Loads of up to 2 kg hook onto a pair of straight rails under a quadcopter. Positions are from the middle of the rail.

- Inner supports: rubber rings, bore 6.8 mm, from 16 to 26 mm on each side.
- Outer supports: rubber grommets, bore 6.8 mm, in landing arches whose inner faces are at 113 mm. The outermost rubber ends at 128.5 mm.
- The rail is pushed in from one side through all of them, and the rubber alone must hold it.
- Rubber end caps, bore 6.8 mm, grip the last 12 mm outside the arches.
- Worst load: 59 N on one rail, anywhere between supports, in a hard landing.
- Outdoor use; 400 a year.

The rubber bores settle the diameter: a 7 mm tube stretches them by 0.2 mm, enough to grip and still slide in. A stock 7 x 1 mm tube of aluminium 6061-T6 is sawn to length.

The longest gap between supports is 87 mm. With 59 N in its middle, bending is 59 x 87 / 4 = 1,280 N mm. The tube's modulus is 24.9 mm³, so the stress is 51 MPa, about a fifth of yield. A solid rod would only add mass.

At 298 mm the rail reaches 20.5 mm beyond the last rubber on each side, room for the cap's 12 mm grip. Both outer edges have a 0.5 mm chamfer, because a sawn edge would cut the grommets as it passes. Anodising protects the tube from weather.

The model, in FreeCAD:

```python
"""Rail."""

import FreeCAD as App
import Part
from FreeCAD import Vector

RAIL_D = 7
RAIL_WALL = 1
RAIL_L = 298
RAIL_CHAMFER = 0.5


def tube(d, wall, length):
    base = Vector(0, 0, -length / 2)
    outer = Part.makeCylinder(d / 2, length, base)
    inner = Part.makeCylinder(d / 2 - wall, length, base)
    return outer.cut(inner)


def make_rail():
    rail = tube(RAIL_D, RAIL_WALL, RAIL_L)
    outer_rims = [
        e for e in rail.Edges
        if isinstance(e.Curve, Part.Circle) and abs(e.Curve.Radius - RAIL_D / 2) < 1e-6
    ]
    return rail.makeChamfer(RAIL_CHAMFER, outer_rims)


result = make_rail()
Part.show(result)
```
